- Holds a machine's air inlet units at the rear corner of its stand, where people pass.
- Datum: the lower of two M6 threads in a post's side face; the other is 80 mm above. Distances run forward and up. The post's face spans ±25 mm. Behind it, toward the rear, is free air.
- Filter regulator: bracket 2 mm thick, from −97 to −39 mm and from 29 to 105 mm up; M5 × 8 screws at (−47, 37) and (−47, 97).
- Dump valve: from −97 to −59 mm, 125 to 183 mm up; M4 × 30 screws through its 26 mm body at (−65, 133) and (−65, 153).
- A stand panel that must come off begins at 27 mm. From 115 mm up, a hood cover lies in the plane of the post's face, from −23 mm forward.
- The units weigh 0.7 kg. Dry hall; 40 a year.

The post is only 50 mm wide and the units sit behind it, so they need a plate that reaches past its rear edge. It measures 135 × 200 mm and lies from −112.5 to 22.5 mm. The front edge stops short of the stand panel, which can then be taken off without touching the air units. The back is flat, because its upper part rests on the hood cover.

With 0.7 kg to carry, the threads set the thickness. In 5 mm an M5 screw has six turns, and the M4 screws enter by 30 − 26 = 4 mm, one diameter. So the units are screwed straight into the plate without nuts. The regulator's screws come out 1 mm at the back, where there is only air.

Two 6.6 mm holes, 80 mm apart, take the post's screws. The plate is laser-cut from S235 and tapped. Its corners have R5, since it sticks out where people walk by.

The model, in build123d:

```python
"""Air plate. The origin lies on its back, 63 behind and 67 above the post's lower thread; x runs forward, y up and z out toward the air units."""

from build123d import *

def grid(us, vs):
    return [(u, v) for u in us for v in vs]


def both(size):
    return -size, size


CLEAR = {3: 3.4, 4: 4.5, 5: 5.5, 6: 6.6, 8: 9, 10: 11, 12: 13.5, 16: 17.5}
BASE_L = 1130
TUBE = 50
AIR_PLATE, AIR_X, AIR_Z = (135, 200, 5), -1168, 622
AIR_SCREWS, REGULATOR_HOLES, DUMP_HOLES = grid([TUBE / 2 - BASE_L], (555, 635)), grid([16], both(30)), grid([-2], (66, 86))
ORIGIN = [(0, 0)]
CUT = Mode.SUBTRACT


def disc(d, z0, z1, at=ORIGIN, on=Plane.XY, mode=Mode.ADD):
    with Locations(*[on.location * Pos(u, v, (z0 + z1) / 2) for u, v in at]):
        Cylinder(d / 2, abs(z1 - z0), mode=mode)


def bore(d, z0, z1, at=ORIGIN, on=Plane.XY):
    disc(d, z0, z1, at, on, CUT)


def prism(sketch, z0, z1, on=Plane.XY, mode=Mode.ADD):
    extrude(on.offset(z0) * sketch, amount=z1 - z0, dir=on.z_dir, mode=mode)


def rounded(w, h, r, at=ORIGIN, angle=0):
    with BuildSketch() as sketch:
        with Locations(*at):
            RectangleRounded(w, h, r, rotation=angle)
    return sketch.sketch


with BuildPart() as plate:
    length, height, t = AIR_PLATE
    prism(rounded(length, height, 5, [(18, 18)]), 0, t)
    bore(CLEAR[6], 0, t, [(x - AIR_X, z - AIR_Z) for x, z in AIR_SCREWS])
    bore(5, 0, t, REGULATOR_HOLES)
    bore(4, 0, t, DUMP_HOLES)

result = plate.part
```
